This wall closes the front of a drive housing, and a second, heavy unit hangs in front of it. Origin: middle of the lower edge; y across, z up.

- The housing is 108 high. Its side walls end at y = -76 and, on the other side, in a base from 73 to 80.
- Corner posts at y = ±66.5: M4 screws at z = 29 and 81. A 4 mm dowel at z = 55 stands 7 mm proud of each post and must reach right through the unit's 3 mm back.
- The dowels, not this wall, place and carry that unit.
- D-sub sockets, fixed from inside with M3 x 4 screws through 1.2 mm flanges: 25-pin at (-15, 90), 9-pin at (36, 90).
- Tips of M3 screws stand 1.9 mm out of the unit's back at y = -50 and 42, z = 25.3 and 72.7.
- Posts are bare metal and must earth this wall.
- 150 a year.

The dowels limit the thickness: 7 - 3 = 4 mm at most. I take 3 mm sheet, which also gives the M3 x 4 socket screws 2.8 mm of thread, so no nuts are needed behind the connectors.

Everything is a flat outline with holes, so 5052 sheet is laser-cut and only the socket threads are tapped. The panel is 158 x 108 mm. It covers the end of one side wall and most of the other wall's base.

The dowel holes are 4.5 mm, loose round 4 mm pins, so the hung unit's weight goes straight into the posts. Four more 4.5 mm holes swallow the screw tips; without them the two faces could not close. The sockets get standard D-shaped openings, 42.5 and 20.5 mm wide and 11.4 mm high.

Powder coat protects it. Strips 15 mm wide stay bare where it meets the posts, for the earth path.

The model, in build123d:

```python
"""Front panel."""

from math import pi, radians, tan
from build123d import *

CLEARANCE = {3: 3.4, 4: 4.5, 5: 5.5, 6: 6.6, 8: 9}
DRIVE_W = 152
DRIVE_H = 108
PANEL_T = 3
POST = 13
INNER_Y = DRIVE_W / 2 - PANEL_T
POST_Y = INNER_Y - POST / 2
END_SCREW_Z = (29, 81)
END_SCREWS = [(s * POST_Y, z) for s in (-1, 1) for z in END_SCREW_Z]
POST_PINS = [(s * POST_Y, 55) for s in (-1, 1)]
DB25 = (38.4, 47, 42.5)
DB9 = (16.3, 25, 20.5)
SUB_WINDOW = (11.4, 3.4)
SUB_SLOPE = 10
FRONT_PLUGS = [((-15, 90), DB25), ((36, 90), DB9)]
DRIVER_HOLES = [(a, b) for a in (-46, 46) for b in (-23.7, 23.7)]
CROSS_Y = -4
CROSS_DRIVER_AT = (0, 49)
DOWN = (Align.CENTER, Align.CENTER, Align.MAX)
CUT = Mode.SUBTRACT


def spots(side, at, points=((0, 0),)):
    """Places on the face that looks toward side ("+X", "-Z" ...), with z out of the face. points: the other two coordinates, in order."""
    axis = "XYZ".index(side[1])
    out = [int(side[0] + "1") * (k == axis) for k in range(3)]
    return [Plane((*p[:axis], at, *p[axis:]), x_dir=(0, 1, 0) if axis == 0 else (1, 0, 0), z_dir=out).location for p in points]


def around(centre, points):
    return [(centre[0] + a, centre[1] + b) for a, b in points]


def both(size):
    return (-size / 2, size / 2)


def block(x, y, z, mode=Mode.ADD):
    with Locations((sum(x) / 2, sum(y) / 2, sum(z) / 2)):
        Box(abs(x[1] - x[0]), abs(y[1] - y[0]), abs(z[1] - z[0]), mode=mode)


def drill(places, d, depth):
    with Locations(*places):
        Cylinder(d / 2, depth, align=DOWN, mode=CUT)


def tap_through(places, size, depth):
    drill(places, size, depth)


def outline(points, radius=0):
    turn = sum(a[0] * b[1] - a[1] * b[0] for a, b in zip(points, [*points[1:], points[0]]))
    with BuildSketch(mode=Mode.PRIVATE) as s:
        Polygon(*(points if turn > 0 else points[::-1]), align=None)
        if radius:
            fillet(s.vertices(), radius)
    return s.sketch


def d_shape(width, height, radius):
    """The outline of a D-sub, wide side toward +y, this wide over its rounded corners."""
    slope = radians(SUB_SLOPE)
    wide = width / 2 - radius + radius / tan(pi / 4 - slope / 2)
    narrow = wide - height * tan(slope)
    return outline([(-narrow, -height / 2), (narrow, -height / 2), (wide, height / 2), (-wide, height / 2)], radius)


def plug_window(side, at, centre, shell, depth, size):
    """The cut-out of a D-sub that lies along y, and its two screw holes."""
    place = spots(side, at, [centre])[0] * Rot(0, 0, 90 * (side[1] == "Z"))
    extrude(place * d_shape(shell[2], *SUB_WINDOW), depth, dir=-place.z_axis.direction, mode=CUT)
    tap_through([place * Pos(a, 0, 0) for a in both(shell[1])], size, depth)


with BuildPart() as p:
    block((0, PANEL_T), both(DRIVE_W + 6), (0, DRIVE_H))
    drill(spots("-X", 0, END_SCREWS + POST_PINS), CLEARANCE[4], PANEL_T)
    drill(spots("-X", 0, around((CROSS_Y, 0), around(CROSS_DRIVER_AT, DRIVER_HOLES))), CLEARANCE[4], PANEL_T)  # room for the M3 screw tips that stand out of the hung unit's back
    for centre, shell in FRONT_PLUGS:
        plug_window("-X", 0, centre, shell, PANEL_T, 3)

result = p.part
```
